Three motor inverters ride in the tail of an electric mower. This part closes the frame below them, carries them and lets their cooling air in.

Heights are from the ground; y is rearward from the machine's centre, x sideways.
- It is welded to the undersides of 60 mm square tubes, at height 350. The lengthwise tubes span x = 460 to 520 on both sides, the cross tubes y = 415 to 475 and 820 to 880.
- An equipment plate, 880 × 320 mm, lies inside, centred at y = 647. Its M6 threads are at x = ±420, y = 507 and 787. Loaded, it weighs 11 kg.
- Three 17 mm cables leave forward at x = -280, 0 and 280, height 328, through grommets for 25 mm holes.
- Three fans draw 64 m³/h each, from the rear.
- Rain that gets in must run out.
- Keep 250 mm above the ground.
- Yearly need: 40.

A shallow tray can do all of this in one piece. It is laser-cut from 2 mm S235, which welds to the frame, and folded up on four sides. The walls stop 2.3 mm short of the corners, so they pass each other when folded.

At 938 × 407 mm outside, the walls meet the flat undersides of all four tubes. They are 63 mm high, which puts the floor at 287 mm, above the clearance limit, and leaves height for the 25 mm cable holes.

The rear wall has 89 upright slots, 40 × 6 mm, at a pitch of 10 mm. Together they open 207 cm², so 192 m³/h enter at about 2.6 m/s, for a loss of about 11 Pa. A row of 31 slots, 32 × 6 mm, would open only 57 cm². The air would then have to enter at about 9 m/s, which takes some 145 Pa, more than small 80 mm axial fans can build up. Narrow slots also keep out leaves and fingers.

Four 6.6 mm holes take the plate's screws from below. Two 8 mm drains lie at y = 850, behind the plate's edge at 807, where it can't cover them.

The model, in build123d:

```python
"""Rear tub, drawn turned half round about the vertical: y runs forward here, so the rear wall is at y = -874. Heights are from the ground."""

import math
from build123d import *

TUBE = 60
FRAME_TOP = 410
FRAME_LOW = FRAME_TOP - TUBE
END_CROSS_Y = 850
TUB_X, TUB_Y, TUB_LOW, TUB_T = 469, (467, 874), 287, 2
TUB_PORT_X, TUB_PORT_Z = (280, 0, -280), 328
PLATE_Y = 647
PLATE_SCREWS = [(u, v) for u in (-420, 420) for v in (-140, 140)]


def discs(points, d, plane=Plane.XY):
    with BuildSketch(plane) as sketch:
        with Locations(*points):
            Circle(d / 2)
    return sketch.sketch


def slots(points, length, width, angle=0, plane=Plane.XY):
    with BuildSketch(plane) as sketch:
        with Locations(*points):
            SlotOverall(length, width, angle)
    return sketch.sketch


def pierce(sketch, reach=15):
    """Cuts a sketch through whatever lies within reach on both sides of it."""
    extrude(sketch, amount=reach, both=True, mode=Mode.SUBTRACT)


def bend_radius(t):
    return {2: 2, 3: 4, 4: 5, 5: 6.5}[t]


def fold(t, into, *facets):
    """Folded sheet. Facets are corner lists on one face of the sheet, measured to sharp folds, and the metal lies toward
    `into` from the first. Each further facet starts with its two corners on an edge of an earlier one."""
    facets = [[Vector(p) for p in facet] for facet in facets]
    middles = [sum(facet, Vector()) / len(facet) for facet in facets]
    sides, trimmed, bends, r = [Vector(into).normalized()], list(facets), [], bend_radius(t)

    def on_edge(a, b, facet):
        return any(all((p - u).cross((v - u).normalized()).length < 0.01 for p in (a, b)) for u, v in zip(facet, facet[1:] + facet[:1]))

    def trim(facet, through, away):
        kept = []
        for u, v in zip(facet, facet[1:] + facet[:1]):
            du, dv = (u - through).dot(away), (v - through).dot(away)
            kept += [u] * (du < 1e-6) + ([u + (v - u) * (du / (du - dv))] if du * dv < -1e-9 else [])
        return kept

    for k, (a, b, *_) in list(enumerate(facets))[1:]:
        parent, along = next(j for j in range(k) if on_edge(a, b, facets[j])), (b - a).normalized()
        out, on = [(v - along * v.dot(along)).normalized() for v in (a - middles[parent], middles[k] - a)]
        angle, axis, side = out.get_angle(on), out.cross(on).normalized(), sides[parent]
        radius = r + t if on.dot(side) > 0 else -r
        setback = abs(radius) * math.tan(math.radians(angle / 2))
        sides.append(side.rotate(Axis((0, 0, 0), axis), angle))
        trimmed[parent], trimmed[k] = trim(trimmed[parent], a - out * setback, out), trim(trimmed[k], a + on * setback, -on)
        bends.append((parent, k, a - out * setback, a + on * setback, along, Axis(a - out * setback + side * radius, axis), angle))
    solids = [Solid.extrude(Face(Wire.make_polygon(facet)), side * t) for facet, side in zip(trimmed, sides)]
    for parent, k, start, end, along, axis, angle in bends:
        spans = [[(p - at).dot(along) for p in trimmed[j] if (p - at).cross(along).length < 1e-4] for j, at in ((parent, start), (k, end))]
        a, b = start + along * max(map(min, spans)), start + along * min(map(max, spans))
        solids.append(Solid.revolve(Face(Wire.make_polygon([a, b, b + sides[parent] * t, a + sides[parent] * t])), angle, axis))
    return solids[0].fuse(*solids[1:], tol=1e-4).clean()


def flange(a, b, way, short=0, mitre=0):
    """The facet of an edge flange on a to b: its ends stop short of the corners, and may be mitred."""
    a, b, way = Vector(a), Vector(b), Vector(way)
    along = (b - a).normalized()
    first, last = mitre if isinstance(mitre, tuple) else (mitre, mitre)
    a, b = a + along * short, b - along * short
    return [a, b, b + way - along * last, a + way + along * first]


def level(z):
    return Plane.XY.offset(z)


def across(y):
    """The plane at y, sketched in x and z."""
    return Plane.XZ.offset(-y)


def plain_tub():
    rim = [(-TUB_X, -TUB_Y[1], TUB_LOW), (TUB_X, -TUB_Y[1], TUB_LOW), (TUB_X, -TUB_Y[0], TUB_LOW), (-TUB_X, -TUB_Y[0], TUB_LOW)]
    with BuildPart() as tub:
        add(fold(TUB_T, (0, 0, 1), rim, *[flange(rim[k - 1], rim[k], (0, 0, FRAME_LOW - TUB_LOW), TUB_T + 0.3) for k in (1, 3, 0, 2)]))
        pierce(discs([(u, v - PLATE_Y) for u, v in PLATE_SCREWS], 6.6, level(TUB_LOW)))
        pierce(discs([(x, -END_CROSS_Y) for x in (-400, 400)], 8, level(TUB_LOW)))  # drains
    return tub.part


with BuildPart() as tub:
    add(plain_tub())
    pierce(discs([(x, TUB_PORT_Z) for x in TUB_PORT_X], 25, across(-TUB_Y[0])))
    pierce(slots([(10 * k, TUB_PORT_Z - 6) for k in range(-44, 45)], 40, 6, 90, across(-TUB_Y[1])), 5)  # air inlet of the blade inverters, 207 cm2

result = tub.part
```
